- Keeps leads and a circuit board away from greasy gears inside a crawler's hull.
- Datums: middle axle (x = 0, rear positive), centre plane, and the top of a hull rib at x 71 to 81 with M3 threads at x 76, 9 mm either side.
- Lid underside: 78 mm up along its edges, from 42 mm either side outward; between them it is hollowed 7 to 13 mm higher. Hull walls: 44 mm either side.
- Spur gears run from 35.5 mm outward, reach 72 mm up and end at x 135. Bevel gears near x = 0 reach 39.3 mm up.
- Rear axle ends: 15 mm thick, 32.9 mm from the centre, at x 112.5, 16.5 mm up.
- A motor bulkhead, 62 mm wide, stands at x -49 to -24, its top 30 mm up. The two drive motors ahead of it reach 32.5 mm up.
- Lift motor: 26 mm diameter, hanging from the lid at x 33.2 to 17 mm up.
- Board: 62 mm wide, from x 70 rearward, 25 mm up; two 5.5 mm hexagon posts at x 76, 19 mm either side.
- Leads from the room's front end, x -121: three of 4 mm, one of 2.5 mm. A steel block fills the floor behind x 139.
- Only the leads load it. 60 a year.

The cover has to be a duct over the bevel gears, a well round the motor and a bay for the board, all at once. Folded sheet would need several joined pieces, and a mould does not pay at 60 a year. Printed PA12 makes it in one piece, insulates, and needs no draft.

Walls are 1.5 mm. The duct's underside lies 41.5 mm up, 2.2 mm over the bevel gears. The well is 30 mm wide inside, 2 mm clear of the motor in front and at the sides. The bay's walls stand 33.2 mm from the centre, inside the spur gears, so two open slots let them slide down over the rear axle ends.

Four combs, 3 mm thick, hold the leads. Each mouth is 0.8 of its lead's diameter, so a lead snaps in. Thin wings cover the spur gears; their outer 1.5 mm lie 0.5 mm under the lid's edges, which keep them down. A foot rests on the bulkhead and carries the long duct; two M3 screws hold the rest.

The model, in build123d:

```python
"""Gear cover. It parts leads and board from the gears and their grease. The leads press into its four combs; its foot stands on the bulkhead, and the lid keeps its wings down. The top of the hull's rib, from which the brief measures heights, is at z = 56."""

from math import asin, cos, degrees, pi, radians, tan
from build123d import *

UP = (0, 0, 1)
DOWN = (0, 0, -1)
AFT = (1, 0, 0)
RIGHT = (0, 1, 0)
SIDES = (-1, 1)  # left, right
CUT = Mode.SUBTRACT
ON, UNDER = (Align.CENTER, Align.CENTER, Align.MIN), (Align.CENTER, Align.CENTER, Align.MAX)
CLEARANCE = {2: 2.4, 2.5: 2.9, 3: 3.4, 4: 4.5, 5: 5.5, 6: 6.6, 8: 9}
LAMP_LEAD, CAMERA_LEAD, MOTOR_LEAD = 2.5, 4, 4
AXLE_Z, WHEELBASE = 72.5, 225
AXLES_X = (-WHEELBASE / 2, 0, WHEELBASE / 2)
ROOM_HALF = 44
ROOM_FRONT = -121
ROOM_R = 10.5
SHELF_TOP = 56
AXLE_D = 15
BULKHEAD_X = -49
BULKHEAD_HALF = 31
BULKHEAD_TOP = 86
BOARD_X = 137
DRIVE_BOARD_HOLES = [(x, s * y) for x, y in ((-61, 19), (61, 26)) for s in SIDES]
GUARD_X, GUARD_Z, GUARD_HALF, GUARD_WALL, GUARD_GAP = (-119, 64.5, 138), (SHELF_TOP, 97.5, 133.5), 33.2, 1.5, 0.5  # the gear cover: front, board bay, rear; bay, duct, top
WELL_WIDTH, COMBS_X, COMB_T, DUCT_Z = 33, (-114, -60, -6, 48), 3, 107
DUCT_LANES = {"lamp": (-25, LAMP_LEAD), "left": (-19, MOTOR_LEAD), "camera": (19, CAMERA_LEAD), "right": (25, MOTOR_LEAD)}
PIVOT_X = 67
WORM_MODULE = 1.5
WORM_TEETH = 33
WORM_D = 18
WORM_HELIX = degrees(asin(WORM_MODULE / WORM_D))
WORM_LEAD = pi * WORM_MODULE / cos(radians(WORM_HELIX))
WORM_X = PIVOT_X - (WORM_TEETH * WORM_LEAD / pi + WORM_D) / 2


def at(point, way=UP, turn=0):
    """A place whose z points along way."""
    return Plane(origin=point, x_dir=RIGHT if abs(way[0]) > 0.9 else AFT, z_dir=way).location * Rot(0, 0, turn)


def on_z(z, spots):
    return [(x, y, z) for x, y in spots]


def shifted(spots, u=0, v=0):
    return [(a + u, b + v) for a, b in spots]


def holes(points, way, d, depth, point=False):
    """Holes in a face that looks along way; with point, a blind one ends in the drill's point."""
    with Locations(*[at(p, way) for p in points]):
        Cylinder(d / 2, depth, align=UNDER, mode=CUT)
        if point:
            with Locations((0, 0, -depth)):
                Cone(0, d / 2, d / 2 / tan(radians(59)), align=UNDER, mode=CUT)


AXLES = [(x, AXLE_Z) for x in AXLES_X]
BOARD_POSTS = shifted(DRIVE_BOARD_HOLES, BOARD_X)
GUARD_SCREWS = [(BOARD_POSTS[0][0], s * 9) for s in SIDES]


def guard_room(inset, mode):
    """The duct over the drives, the lift motor's well and the board's bay; the ends and the top are open."""
    (front, bay, rear), (low, high, top) = GUARD_X, GUARD_Z
    for start, floor in ((front, high + inset), (bay + inset, low + inset)):
        with Locations((start, 0, floor)):
            Box(rear - start, 2 * (GUARD_HALF - inset), top - floor, align=(Align.MIN, Align.CENTER, Align.MIN), mode=mode)
    with BuildSketch(Plane.XY.offset(low + inset)) as well:
        SlotCenterPoint((bay, 0), (WORM_X, 0), WELL_WIDTH - 2 * inset)
    extrude(well.sketch, amount=top - low - inset, mode=mode)


(front, _, rear), (low, high, top), span = GUARD_X, GUARD_Z, 2 * (ROOM_HALF - GUARD_GAP)
with BuildPart() as cover:
    guard_room(0, Mode.ADD)
    with Locations((rear, 0, top)):  # wings over the spur gears, and walls behind them
        Box(rear - ROOM_FRONT - ROOM_R, span, GUARD_WALL, align=(Align.MAX, Align.CENTER, Align.MAX))
        Box(GUARD_WALL, span, top - low, align=(Align.MAX, Align.CENTER, Align.MAX))
    with Locations((BULKHEAD_X + COMB_T / 2 + 1, 0, BULKHEAD_TOP)):
        Box(COMB_T, 2 * BULKHEAD_HALF, high - BULKHEAD_TOP, align=ON)
    guard_room(GUARD_WALL, CUT)
    with BuildSketch(*[Plane.YZ.offset(x) for x in COMBS_X]):
        with Locations((0, high)):
            Rectangle(2 * GUARD_HALF, DUCT_Z + MOTOR_LEAD - high, align=(Align.CENTER, Align.MIN))
        Rectangle(WELL_WIDTH - 2 * GUARD_WALL, 2 * top, mode=CUT)
        for y, d in DUCT_LANES.values():
            with Locations((y, DUCT_Z)):
                Circle(d / 2 + 0.1, mode=CUT)
                Rectangle(0.8 * d, MOTOR_LEAD, align=(Align.CENTER, Align.MIN), mode=CUT)
    extrude(amount=COMB_T / 2, both=True)
    with BuildSketch(Plane.XZ):  # it slides down over the ends of the rear axles
        SlotCenterPoint((AXLES_X[2], low), AXLES[2], AXLE_D + 2)
    extrude(amount=GUARD_HALF, both=True, mode=CUT)
    with Locations((AXLES_X[2], 0, low)):
        Box(AXLE_D + 2, 2 * (GUARD_HALF - GUARD_WALL), GUARD_WALL, align=ON)
    holes(on_z(low, BOARD_POSTS[:2]), DOWN, 7.5, GUARD_WALL)
    holes(on_z(low, GUARD_SCREWS), DOWN, CLEARANCE[3], GUARD_WALL)

result = cover.part
```
